A 49 kg cryopump hangs inlet up under a gate valve by this flange, which mates with the valve as ISO-K 320 (370 mm outside, 318 mm bore, 17 mm thick) and is held by hooked claws that grip its back on a 360 mm circle. Measured from the sealing face, the vessel's 304 shell, 324 mm outside with a 2.66 mm wall, ends 11 mm behind it and has to join it vacuum-tight, and a cold shield 307.3 mm across its screw heads is fitted through the bore. The flange works at 1e-8 mbar and up to 80 °C, must hold the pump when the vessel is 20 kPa above atmosphere, and is needed 500 times a year.

The claws pull hardest when the vessel is under pressure: 79,400 mm² × 0.02 MPa plus 49 kg × 9.81 is about 2.07 kN. I turn the flange from a ring of 304 plate, which welds to the 304 shell and can be polished for vacuum.

The face is flat and unbroken for the valve's seal. On the back, a groove 5 mm wide and 2 mm deep, from 355 to 365 mm diameter, stops the claws from sliding off the rim. It leaves 15 mm of metal under them.

The shell drops into a seat of 324.3 mm, 6 mm deep. This centres it for welding, and the shoulder below is 3.15 mm wide, so it carries the whole 2.66 mm wall. The 318 mm bore lets the shield through with 5.3 mm to spare at its screw heads. The outer edges, the groove's edges and the mouth of the bore have 0.4 mm chamfers, because hands meet them when the pump is hung.

CAD program (CadQuery, mm):

```python
"""Inlet flange, drawn upside down from how it hangs: the sealing face lies on z = 0 and the back faces +z."""

import cadquery as cq

FLANGE_D, FLANGE_BORE, FLANGE_T = 370, 318, 17  # ISO-K 320
CLAW_IN, CLAW_OUT, CLAW_DEEP = 177.5, 182.5, 2  # ISO-K claw groove
VESSEL_D = 324
SHELL_Z, SHELL_SEAT = 11, VESSEL_D + 0.3
EDGE_BREAK = 0.4  # chamfer on the turned edges that a hand meets

floor = FLANGE_T - CLAW_DEEP

groove = cq.Workplane("XY", origin=(0, 0, floor)).circle(CLAW_OUT).circle(CLAW_IN).extrude(CLAW_DEEP)
seat = cq.Workplane("XY", origin=(0, 0, SHELL_Z)).circle(SHELL_SEAT / 2).extrude(FLANGE_T - SHELL_Z)

# the seat is cut after the chamfer, so that its own rim stays sharp
result = (
    cq.Workplane("XY")
    .circle(FLANGE_D / 2)
    .circle(FLANGE_BORE / 2)
    .extrude(FLANGE_T)
    .cut(groove)
    .faces("<Z or >Z")
    .edges()
    .chamfer(EDGE_BREAK)
    .cut(seat)
)
```
